Ten M5 button-head screws hold down the 3 mm phenolic top plate of a cargo drone, and each needs something under its head to spread the clamping force. The heads are 9.5 mm across and 2.75 mm high. Six screws pass through 5.5 mm holes in the plate. The other four pass through 9 mm holes, each filled by an 8.8 mm metal boss that ends 0.2 mm below the plate's upper face. The nearest plate edge is 14 mm from a screw's axis. Battery straps and hands pass over the plate, so nothing should catch. Yearly need: 4,000.

The four large holes settle this part. A 9.5 mm head over a 9 mm hole would bear on a rim only 0.25 mm wide and crush it. At 19 mm across, the washer bears on about 220 mm² even there, and still stays 4.5 mm inside the plate's edge.

It is 3 mm high, with an 11 mm recess 1.5 mm deep for the head. The 1.5 mm floor bridges the 0.2 mm gap over the boss, so the screw clamps the plate and not the boss. The head stands 1.25 mm above the rim instead of its full 2.75 mm, and a 1.2 mm chamfer round the top lets a strap slide over.

The washer is round throughout, so 6061-T6 bar is turned, drilled and parted off in a lathe, then tumbled. The hole is 5.5 mm, the normal clearance for M5.

CAD program (CadQuery, mm):

```python
"""Cup washer."""

import cadquery as cq

CLEAR = {2: 2.4, 3: 3.4, 4: 4.5, 5: 5.5}
CUP_D, CUP_H, CUP_FLOOR, CUP_RECESS, CUP_EDGE = 19, 3, 1.5, 11, 1.2

result = (
    cq.Workplane("XY")
    .circle(CUP_D / 2)
    .extrude(CUP_H)
    .faces(">Z")
    .edges()
    .chamfer(CUP_EDGE)
    .faces(">Z")
    .workplane()
    .cboreHole(CLEAR[5], CUP_RECESS, CUP_H - CUP_FLOOR)
)
```
